The lever of a heat press ends in a flat steel bar, and the user needs something to pull with one or both hands. Sizes run along the bar from the pin at its inner end.

- Bar: 14 mm wide, 6 mm thick, ending at 106 mm. Each edge has a round notch 2.5 mm deep at 90 mm. The first 50 mm must stay bare for the links.
- The hand's grip lies crosswise at 174 mm. A soft sleeve, 76 mm long and 18.5 to 22 mm across, is moulded on there afterwards and must not turn.
- Pull: up to 200 N at the grip, square to the bar's flat length and to the grip, in either direction.
- Fingers must close round the grip.
- It is used up to 40 times a day, indoors, above a warm cover.
- 20,000 a year.

A pull of 200 N, 68 mm beyond the bar's end, bends the handle with 13.6 Nm. PA6-GF30 is stiff enough for this in a 17 mm deep section, and it can be moulded directly over the bar. It covers the bar from 54 mm to its end. The plastic fills the two notches, so the handle can't pull off.

From there it spreads like a Y into two arms, 112 mm apart outside and 92 inside. This leaves room beside the 76 mm sleeve and depth for the fingers. A round bar, 15 mm thick, joins the arms at 174 mm, with a boss at each end. Slots in the bar under the soft sleeve fill with its material and key it against turning.

Pockets from the underside core out the thick neck and arms and leave a 3 mm skin on the visible face, which thins to 1.4 mm where the last pockets end in the round bosses. The sides have 2 degrees of draft each way from the middle, and the edges are rounded by 2 mm.

CAD program (CadQuery, mm):

```python
"""Loop handle."""

from math import radians, sin, tan
import cadquery as cq

LEVER_T, LEVER_W, LEVER_L = 6, 14, 106
GRIP_Y, LOOP_X, LOOP_T, BAR_D = 174, (46, 56), 17, 15
GRIP_L = 76
LOOP_HALF = [(7.5, 54, 2.6), (13, 113, 16), (LOOP_X[1], 135, 14), (LOOP_X[1], GRIP_Y + 2, 2.6), (LOOP_X[0], GRIP_Y + 2, 2.6), (LOOP_X[0], 142, 6), (11, 126, 2.6), (7, 120, 4)]
LOOP_POCKETS = [[(4.8, 74), (6.8, 74), (9.5, 105), (5.2, 105)], [(1.5, 109), (10, 109), (15, 117.3), (30, 125), (30, 131), (13, 123.5), (9, 117), (1.5, 117)],
                [(33, 126.5), (47, 133.7), (45.5, 138.5), (33, 132.5)], [(50, 137), (53, 141.5), (53, 157), (49, 157), (49, 144)], [(49, 160), (53.5, 160), (53.5, 179), (48.5, 179)]]


def both_sides(half):
    """A symmetric outline from its right half."""
    return [*half, *((-p[0], *p[1:]) for p in reversed(half))]


def rounded(corners, z=0):
    """A closed outline from corners (x, y, radius), at height z."""
    outline = cq.Workplane("XY", origin=(0, 0, z))
    points = [cq.Vector(x, y) for x, y, _ in corners]
    for i, (_, _, radius) in enumerate(corners):
        corner = points[i]
        back = (points[i - 1] - corner).normalized()
        ahead = (points[(i + 1) % len(points)] - corner).normalized()
        half_angle = back.getAngle(ahead) / 2
        start = corner + back * (radius / tan(half_angle))
        outline = outline.lineTo(start.x, start.y) if i else outline.moveTo(start.x, start.y)
        if radius:
            middle = corner + (back + ahead).normalized() * (radius / sin(half_angle) - radius)
            end = corner + ahead * (radius / tan(half_angle))
            outline = outline.threePointArc((middle.x, middle.y), (end.x, end.y))
    return outline.close()


def make_lever():
    """The straight end of the lever, as it lies in the loop."""
    notches = (  # notches that key the handle
        cq.Workplane("YZ")
        .pushPoints([(LEVER_L - 16, s * (LEVER_W / 2 + 2)) for s in (-1, 1)])
        .circle(4.5)
        .extrude(LEVER_T, both=True)
    )
    return (
        cq.Workplane("YZ")
        .center(LEVER_L / 2, 0)
        .rect(LEVER_L, LEVER_W)
        .extrude(LEVER_T / 2, both=True)
        .cut(notches)
    )


def loop_body():
    loop = (
        rounded(both_sides(LOOP_HALF))
        .extrude(LOOP_T / 2, taper=2)
        .mirror("XY", union=True)
        .faces("|Z")
        .edges()
        .fillet(2)
    )
    # the bar under the grip, with a round boss at each end
    bar = (
        rounded(both_sides([(LOOP_X[1] + 0.7, 0, 0), (LOOP_X[1] + 0.3, LOOP_T / 2 + 0.3, 2.5), (LOOP_X[0] - 0.3, LOOP_T / 2 + 0.3, 0.8), (LOOP_X[0] - 0.5, BAR_D / 2, 0)]))
        .revolve(360, (0, 0, 0), (1, 0, 0))
        .translate((0, GRIP_Y, 0))
    )
    return loop.union(bar)


def make_loop_handle():
    loop = loop_body()
    for pocket in LOOP_POCKETS:  # cored from below
        top = rounded([(x, y, 0.8) for x, y in pocket], LOOP_T / 2 - 3).val()
        bottom = top.offset2D(LOOP_T * tan(radians(0.7)), "intersection")[0].moved(cq.Location((0, 0, -LOOP_T)))
        core = cq.Workplane(obj=cq.Solid.makeLoft([top, bottom], True))
        loop = loop.cut(core).cut(core.mirror("YZ"))
    slots = (  # slots that key the grip; the short ones, beyond its ends, only core the bar
        cq.Sketch()
        .rarray(24.5, 5.6, 3, 2)
        .rect(22, 3.4)
        .reset()
        .rarray(GRIP_L + 9, 5.6, 2, 2)
        .rect(7, 3.4)
        .reset()
        .vertices()
        .fillet(1)
        .reset()
    )
    keys = (
        cq.Workplane("XY", origin=(0, GRIP_Y, -LOOP_T / 2 - 0.5))
        .placeSketch(slots)
        .extrude(LOOP_T / 2 + 3.7, taper=0.7)
    )
    return loop.cut(keys).cut(make_lever())


result = make_loop_handle()
```
